A mini servo's middle case joins two covers of about 35.5 × 15 mm at z 2.3 and 16.5 mm, sealed to IP42, with 1.6 mm screws at x ±15.95, y ±5.7. From the plan's centre it holds a 4 × 7 × 2.5 bearing (x −6, from z 12.3) over an 11 mm potentiometer (5 mm bush, face z 11.4, ears at 7.3 radius, −30° and 150°, top z 8.4); a 1.4 mm gear pin (x 2.55, foot z 12.55); a 12 mm motor (x 9.9, face z 14, 4 mm nose, pinion to z 15.9) under a 1 mm pin spigot (x 10.05, z 16.05 to 17.05); a 16.8 × 12.6 board (x −5.7, top z 5.3); and a 5.2 × 3.3 lead seal at the −x end. A 12.34 mm wheel turns at x 2.55 from z 15.05; the second gear's 12.3 mm wheel turns on the spigot's pin from z 16.15, is hollow below to 3.4 mm radius, and rests on the case at z 17.05; and the output's 2.2 mm fin, 5.2 long, must stop at ±95° from −x under 0.37 N m; 50,000 a year.

Parts enter from both sides, so one moulding with a deck across it holds the lower ends of all axes in one piece. PA6-GF30 is stiff enough for pressed pins, and 50,000 a year suits injection moulding with cores from above and below.

The deck is 1.8 mm thick, but 0.85 over the motor. A hood of 3.1 mm radius covers the motor pinion, and its 1 mm roof takes the spigot. The hood is cut away towards the large wheel, so that wheel drops in from above. The motor's nose has a 4.02 mm pilot.

Six crush ribs hold the bearing's outer ring, and the 1.4 mm pin has a seat 2.5 mm deep. The side walls step in above the board and form its ledges. Two stops, up to 2.4 mm thick, meet the fin; at about 4.35 mm radius they take 0.37 / 0.00435 = 85 N. A dowel, two close keys and lips locate the upper cover.

The part in CadQuery (millimetres):

```python
"""Middle case."""

import math
import cadquery as cq

LENGTH, WIDTH, CORNER_R = 35.5, 15, 1.5
FULL_WALL, DRAFT = 1.8, 0.5  # the case's walls, deck and roof
WALL, FLOOR = 0.85, 0.9  # what is left of them at the seams, beside the wheels and the board, and over and under the motor
Z_LOW_SEAM = 2.3
Z_SEAM = 16.5
SEAM_PLAY, LIP, LIP_H, LEAD_IN = 0.1, 0.8, 0.9, 0.25  # locating lips
DOWEL_X = -14.8
DOWEL_D = 2
DOWEL_H = 2
KEY_L = 2
RIB = 1
SCREW_X = 15.95
SCREW_Y = 5.7
SCREW_HOLE_D = 1.75
PILOT_D = 1.3
BOSS_R = 1.7
EDGE_R = 0.3
FINE_R = 0.15
# gears: module, count, shift, tip and root; tip and root are radii
MOTOR_PINION, FIRST_WHEEL = (0.3, 9, 0.45, 1.75, 1.07), (0.3, 40, -0.45, 6.17, 5.52)
FIRST_PINION, SECOND_WHEEL = (0.3, 10, 0.5, 1.92, 1.24), (0.3, 40, -0.5, 6.15, 5.5)
THIRD_PINION, OUTPUT_WHEEL = (0.55, 9, 0.05, 3.12, 1.94), (0.55, 22, 0, 6.42, 5.31)
FIRST_FACE = 0.8
SECOND_FACE = 1.7
GAP = 0.2  # between mouldings that pass each other
GEAR_FLOAT, WHEEL_GAP = 0.15, 0.3  # end play on the pins; wheels that overlap stay twice as far apart
LONG_PIN_D = 1.4
LONG_PIN_L = 15
SHORT_PIN_L = 11.5
SPIGOT_D = 1
PIN_CHAMFER, PIN_BOSS_D, THRUST_D = 0.15, 3.4, 2.4
BORE_PLAY, PILOT_PLAY = 0.04, 0.02  # gears on their pins, and the short pin in the cover; the motor's nose and the cover's keys
SEAT_PLAY, PIN_GRIP = 0.01, 0.01  # journals, the potentiometer's bush and the long pin's upper end; the pins in the deck
FIT, CRUSH, CRUSH_R = 0.1, 0.09, 0.4  # a loose pocket; the narrow ribs of a bearing's seat


def centres(pinion, wheel):
    module, count, shift = pinion[:3]
    return round(module * ((count + wheel[1]) / 2 + shift + wheel[2]), 2)


OUTPUT_X = -6
MIDDLE_X = OUTPUT_X + centres(THIRD_PINION, OUTPUT_WHEEL)
SECOND_X = MIDDLE_X + centres(FIRST_PINION, SECOND_WHEEL)
MOTOR_X = MIDDLE_X + centres(MOTOR_PINION, FIRST_WHEEL)
Z_DECK_UNDER = 14
Z_DECK = Z_DECK_UNDER + WALL
Z_FIRST = Z_DECK + GAP
Z_SECOND = Z_FIRST + FIRST_FACE + WHEEL_GAP
Z_PIN_TOP = 27.55
WEB_T = 0.8
HOOD_R, Z_HOOD_ROOF, Z_HOOD_TOP = 3.1, Z_PIN_TOP - SHORT_PIN_L, Z_SECOND + SECOND_FACE - WEB_T  # the hood over the motor pinion carries the short pin
LOWER_BEARING = (4, 7, 2.5)
RING_T = 0.55
RING_RELIEF = 0.1
SEAT_WALL = 1.2
Z_LOWER_SEAT = 12.3
STOP_ANGLE = 95
LUG_W = 2.2
STOP_T = 2.4
MOTOR_D = 12
MOTOR_NOSE_D = 4
POT_D = 11
POT_H = 3.6
POT_BUSH_D = 5
POT_EAR_R = 7.3
POT_EAR_ANGLE = -30
POT_EAR_W = 3.4
POT_EAR_T = 0.6
POT_SCREW_L = 5
Z_POT_FACE = Z_LOWER_SEAT - FLOOR
Z_POT_BACK = Z_POT_FACE - POT_H
Z_POT_PILOT = Z_POT_BACK + POT_SCREW_L + 0.6
BOARD_T = 0.8
Z_BOARD = 4.5
GROMMET_W = 5.2
GROMMET_H = 3.3
GROMMET_RIM = 0.8
TAPER = math.tan(math.radians(DRAFT))
FOOT_INSET = (Z_SEAM - Z_LOW_SEAM) * TAPER  # the middle case narrows by this towards the bottom cover
Z_BAY_TOP = Z_DECK - FULL_WALL
GROMMET_X = -LENGTH / 2 + FOOT_INSET + WALL / 2


def level(z, x=0, y=0):
    return cq.Workplane("XY", origin=(x, y, z))


def pot_ears():
    angle = math.radians(POT_EAR_ANGLE)
    x, y = POT_EAR_R * math.cos(angle), POT_EAR_R * math.sin(angle)
    return [(OUTPUT_X + x, y), (OUTPUT_X - x, -y)]


def rounded(length, width, radius):
    return cq.Sketch().rect(length, width).vertices().fillet(radius)


def room(inset, z_from, z_to, angle=0):
    """The inside of a case part: its outline less the walls and the four screw bosses."""
    height = z_to - z_from
    growth = height * math.tan(math.radians(angle))  # the bosses widen as the room narrows
    side = 4 * BOSS_R + 2 * growth
    bosses = (
        level(z_to, SCREW_X + BOSS_R, SCREW_Y + BOSS_R)
        .placeSketch(rounded(side, side, BOSS_R + growth))
        .extrude(-height, taper=angle)
        .mirror("YZ", union=True)
        .mirror("XZ", union=True)
    )
    return level(z_from).rect(LENGTH - 2 * inset, WIDTH - 2 * inset).extrude(height, taper=angle).cut(bosses)


def turned(*points, x=0):
    """A body of revolution about an upright axis at x, from (radius, height) points."""
    return cq.Workplane("XZ", origin=(x, 0, 0)).polyline(points).close().revolve(360, (0, 0, 0), (0, 1, 0))


def seat(diameter, z_mouth, z_floor, lead=PIN_CHAMFER, x=0):
    """The room of a round seat, with a lead-in at its mouth."""
    r, way = diameter / 2, math.copysign(lead, z_floor - z_mouth)
    return turned((0, z_mouth), (r + lead, z_mouth), (r, z_mouth + way), (r, z_floor), (0, z_floor), x=x)


def ribbed_seat(diameter, grip, z_mouth, z_floor, x):
    """The room of a round seat whose six narrow ribs take up the mould's scatter, and centre what is pushed in."""
    ribs = (
        level(z_mouth, x)
        .polarArray((diameter - grip) / 2 + CRUSH_R, 30, 360, 6)
        .circle(CRUSH_R)
        .extrude(z_floor - z_mouth)
    )
    return (
        level(z_mouth, x)
        .circle((diameter + BORE_PLAY) / 2)
        .extrude(z_floor - z_mouth)
        .cut(ribs)
        .union(seat(diameter - FIT, z_mouth, z_floor, LEAD_IN, x))
    )


def bearing_seat(bearing, z_mouth, z_floor):
    """The room for an outer ring on the output's axis, with a shoulder that touches this ring only."""
    diameter = bearing[1]
    relief = (
        level(z_floor, OUTPUT_X)
        .circle(diameter / 2 - RING_T)
        .extrude(math.copysign(RING_RELIEF, z_floor - z_mouth))
    )
    return ribbed_seat(diameter, CRUSH, z_mouth, z_floor, OUTPUT_X).union(relief)


def hood_room():
    """The motor pinion's room under the hood; in the deck it is the pilot for the motor's nose."""
    return seat(MOTOR_NOSE_D + PILOT_PLAY, Z_DECK_UNDER, Z_HOOD_ROOF, FINE_R, MOTOR_X)


pocket_r, pot_r, z_ledge = (MOTOR_D + FIT) / 2, POT_D / 2 + GAP, Z_BOARD + BOARD_T
rib_root = LIP + 2 * (Z_DECK_UNDER - Z_BOARD) * TAPER
wall_y, first_room, z_lip = WIDTH / 2 - WALL, FIRST_WHEEL[3] + GAP, Z_SEAM + LIP_H
z_pin_foot = Z_PIN_TOP - LONG_PIN_L

# the bays for motor, potentiometer and board
below = room(FOOT_INSET + WALL, Z_LOW_SEAM, Z_BAY_TOP, DRAFT)
step = FULL_WALL + FOOT_INSET
below = below.cut(  # the side walls step in over the board, and are its ledges
    level(Z_BAY_TOP)
    .rarray(1, WIDTH - step, 1, 2)
    .rect(LENGTH, step)
    .extrude(z_ledge - Z_BAY_TOP, taper=DRAFT)
)
below = below.union(  # they keep clear of the potentiometer
    level(z_ledge, OUTPUT_X)
    .circle(pot_r + (Z_BAY_TOP - z_ledge) * TAPER)
    .extrude(Z_BAY_TOP - z_ledge, taper=DRAFT)
)
below = below.cut(  # and the end wall over the grommet
    level(Z_BAY_TOP, -LENGTH / 2)
    .rect(2 * step, WIDTH)
    .extrude(Z_LOW_SEAM + GROMMET_H + GROMMET_RIM + GAP - Z_BAY_TOP, taper=DRAFT)
)
# the motor's pocket is closed all round, by a curved partition on the board's side
pocket_h = Z_BAY_TOP - Z_BOARD - GAP
below = below.cut(level(Z_BAY_TOP, MOTOR_X).circle(pocket_r + rib_root).extrude(-pocket_h, taper=DRAFT))
below = below.cut(
    level(Z_BAY_TOP, MOTOR_X - 0.6 * pocket_r - rib_root + LENGTH / 2)
    .rect(LENGTH, WIDTH)
    .extrude(-pocket_h, taper=DRAFT)
)
# bosses for the long pin and the lower bearing
for x, radius, z_end in (
    (MIDDLE_X, PIN_BOSS_D / 2, z_pin_foot - FLOOR),
    (OUTPUT_X, LOWER_BEARING[1] / 2 + SEAT_WALL, Z_POT_FACE),
):
    below = below.cut(level(Z_BAY_TOP, x).circle(radius).extrude(z_end - Z_BAY_TOP, taper=DRAFT))
# the potentiometer's two screw bosses, each with a web to its wall
ear_h = Z_BAY_TOP - Z_POT_BACK - POT_EAR_T
for x, y in pot_ears():
    below = below.cut(level(Z_BAY_TOP, x, y).circle(POT_EAR_W / 2).extrude(-ear_h, taper=DRAFT))
    below = below.cut(
        level(Z_BAY_TOP, x, math.copysign(WIDTH / 2, y))
        .rect(2 * RIB, WIDTH - 2 * abs(y))
        .extrude(-ear_h, taper=DRAFT)
    )
below = below.union(
    level(Z_LOW_SEAM, MOTOR_X)
    .circle(pocket_r + (Z_DECK_UNDER - Z_LOW_SEAM) * TAPER)
    .extrude(Z_DECK_UNDER - Z_LOW_SEAM, taper=DRAFT)
)

lip_from, lip_to = BOSS_R + 1 - SCREW_X, MIDDLE_X - first_room / 2
lips = (  # lips behind the seam
    level(Z_DECK, (lip_from + lip_to) / 2)
    .rarray(1, 2 * (wall_y - SEAM_PLAY) - LIP, 1, 2)
    .rect(lip_to - lip_from, LIP)
    .extrude(z_lip - Z_DECK)
)
keys = (  # close keys between the wheels
    level(Z_DECK, (MIDDLE_X + SECOND_X) / 2)
    .rarray(1, 2 * wall_y - 2 * PILOT_PLAY - LIP, 1, 2)
    .rect(KEY_L, LIP)
    .extrude(z_lip - Z_DECK)
)
stops = (  # the two hard stops for the output gear's lug
    level(Z_DECK)
    .transformed(offset=(OUTPUT_X, 0, 0), rotate=(0, 0, 180 - STOP_ANGLE))
    .moveTo(LOWER_BEARING[1] / 2, -LUG_W / 2 - STOP_T)
    .rect(WIDTH / 2, STOP_T, centered=False)
    .extrude(z_lip - Z_DECK)
    .mirror("XZ", union=True)
    .intersect(level(Z_DECK).rect(LENGTH, 2 * wall_y - LIP).extrude(z_lip - Z_DECK))
)
r, z_end = DOWEL_D / 2, Z_SEAM + DOWEL_H
dowel = turned(
    (0, Z_DECK),
    (r + LEAD_IN, Z_DECK),
    (r + LEAD_IN, Z_SEAM - LEAD_IN),
    (r, Z_SEAM),
    (r, z_end - EDGE_R),
    (r - EDGE_R, z_end),
    (0, z_end),
    x=DOWEL_X,
)
on_deck = (
    lips.union(keys)
    .edges(">Z")
    .chamfer(GAP)
    .union(stops)
    # the hood, with its thrust face for the second gear
    .union(level(Z_DECK, SECOND_X).circle(HOOD_R).extrude(Z_HOOD_TOP - GEAR_FLOAT - Z_DECK))
    .union(level(Z_DECK, SECOND_X).circle(THRUST_D / 2).extrude(Z_HOOD_TOP - Z_DECK))
    # nothing stands over the first wheel
    .cut(level(Z_DECK, MIDDLE_X).circle(first_room).extrude(z_lip - Z_DECK))
    .union(level(Z_DECK, MIDDLE_X).circle(PIN_BOSS_D / 2).extrude(Z_FIRST - Z_DECK))
    .union(dowel)
)

case = (
    level(Z_SEAM)
    .placeSketch(rounded(LENGTH, WIDTH, CORNER_R))
    .extrude(Z_LOW_SEAM - Z_SEAM, taper=DRAFT)
    .cut(below)
)
# Gear deck
dowel_rib = level(Z_DECK, DOWEL_X - LENGTH / 2).rect(LENGTH, RIB).extrude(Z_SEAM - Z_DECK)  # a rib ties the dowel to the end wall
case = case.cut(room(WALL + SEAM_PLAY, Z_DECK, Z_SEAM).cut(dowel_rib))
case = case.union(on_deck)
case = case.cut(hood_room())
case = case.cut(bearing_seat(LOWER_BEARING, Z_DECK, Z_LOWER_SEAT))
case = case.cut(seat(POT_BUSH_D + SEAT_PLAY, Z_POT_FACE, Z_LOWER_SEAT, FINE_R, OUTPUT_X))
for x, y in pot_ears():
    case = case.cut(seat(PILOT_D, Z_POT_BACK + POT_EAR_T, Z_POT_PILOT, GAP, x).translate((0, y, 0)))
case = case.cut(seat(LONG_PIN_D - PIN_GRIP, Z_FIRST, z_pin_foot, FIT, MIDDLE_X))
case = case.cut(seat(SPIGOT_D - PIN_GRIP, Z_HOOD_TOP, Z_HOOD_ROOF, FIT / 2, SECOND_X))
case = case.cut(
    level(Z_LOW_SEAM)
    .rarray(2 * SCREW_X, 2 * SCREW_Y, 2, 2)
    .circle(SCREW_HOLE_D / 2)
    .extrude(Z_SEAM - Z_LOW_SEAM)
)
notch_top = GROMMET_W / 2 - GROMMET_H * math.tan(math.radians(DRAFT * 2))
case = case.cut(  # notch for the lead
    cq.Workplane("YZ", origin=(GROMMET_X, 0, Z_LOW_SEAM))
    .polyline([(-GROMMET_W / 2, 0), (GROMMET_W / 2, 0), (notch_top, GROMMET_H), (-notch_top, GROMMET_H)])
    .close()
    .extrude(WALL, both=True)
)

result = case
```
